- Carries a spray hose under a drone's round arm.
- Datum: the arm's axis, at the clip's middle.
- Arm: carbon tube, 40 mm outside, which mustn't be drilled.
- Hose: 8 mm outside, parallel to the arm, its axis 30 to 35 mm below. It must come out for replacement while the clip stays on the aircraft.
- A sliding sleeve on the arm stops 5 mm inboard of the datum. Outboard there is ample room.
- Load: the hose's weight and tugs of a few newtons, with rotor vibration.
- Washing, sunlight, crop chemicals.
- Annual need: 8,000.

One slit band can grip both arm and hose, and a single screw then does both jobs. I choose unfilled nylon, since the jaws must be bent open each time a hose is changed; a glass-filled grade would be more likely to crack.

The band fits the 40 mm tube with a wall of 1.8 mm. Its two jaws run down and end in an eye of 8.2 mm for the hose. A 1.2 mm slit passes through band, jaws and eye, so with the screw out the eye opens and the hose leaves downward.

The screw crosses the jaws 24.6 mm below the arm's axis, and the eye lies at 32.5 mm, which leaves room for the screw between tube and hose. One jaw has a 2.4 mm clearance hole. The other is thicker, and gives a 2.2 mm tapping screw about 5 mm of thread. The clip is 6 mm wide, so it ends 2 mm short of the sleeve.

CAD program (CadQuery, mm):

```python
"""Tube hose clip. The origin is the brief's datum; the arm's axis is z, and y points up, so the hose lies toward -y."""

import cadquery as cq

TUBE_D = 40
CLIP_W = 6
CLIP_WALL = 1.8
CLIP_SCREW = 4.6
CLIP_EYE = 12.5
CLIP_LUGS = (-6.1, 3.6)
HOSE_D = 8
ALONG = "YZ"  # for the screw's hole: u up, v along the arm, and the normal to the side


def oblong(x0, x1, y0, y1):
    return [(x0, y0), (x1, y0), (x1, y1), (x0, y1)]


def clip_screw_hole(d):
    """It passes the screw in one jaw, and is its pilot in the other."""
    at = (-d / 2 - CLIP_SCREW, 0)
    return (
        cq.Workplane(ALONG)
        .moveTo(*at).circle(2.4 / 2).extrude(CLIP_LUGS[1])
        .moveTo(*at).circle(1.7 / 2).extrude(CLIP_LUGS[0])
    )


def hose_clip(d):
    """A slit band for a tube. Its two jaws form an eye, which opens for a hose or leads when the screw is out."""
    half = CLIP_W / 2
    return (
        cq.Workplane("XY")
        .circle(d / 2 + CLIP_WALL).circle(d / 2).extrude(half, both=True)
        .polyline(oblong(-CLIP_LUGS[1], CLIP_LUGS[1], -d / 2 - CLIP_EYE, -d / 2 - 0.5)).close()
        .extrude(half, both=True)
        .polyline(oblong(CLIP_LUGS[0], 0, -d / 2 - CLIP_SCREW - 2.4, -d / 2 - 0.3)).close()
        .extrude(half, both=True)
        .moveTo(0, -d / 2 - CLIP_EYE).circle(HOSE_D / 2 + 1.6).extrude(half, both=True)
        .moveTo(0, -d / 2 - CLIP_EYE).circle(HOSE_D / 2 + 0.1).extrude(half, combine="cut", both=True)
        .polyline(oblong(-0.6, 0.6, -d / 2 - 2 * CLIP_EYE, 0)).close()
        .extrude(half, combine="cut", both=True)
        .cut(clip_screw_hole(d))
    )


result = hose_clip(TUBE_D)
```
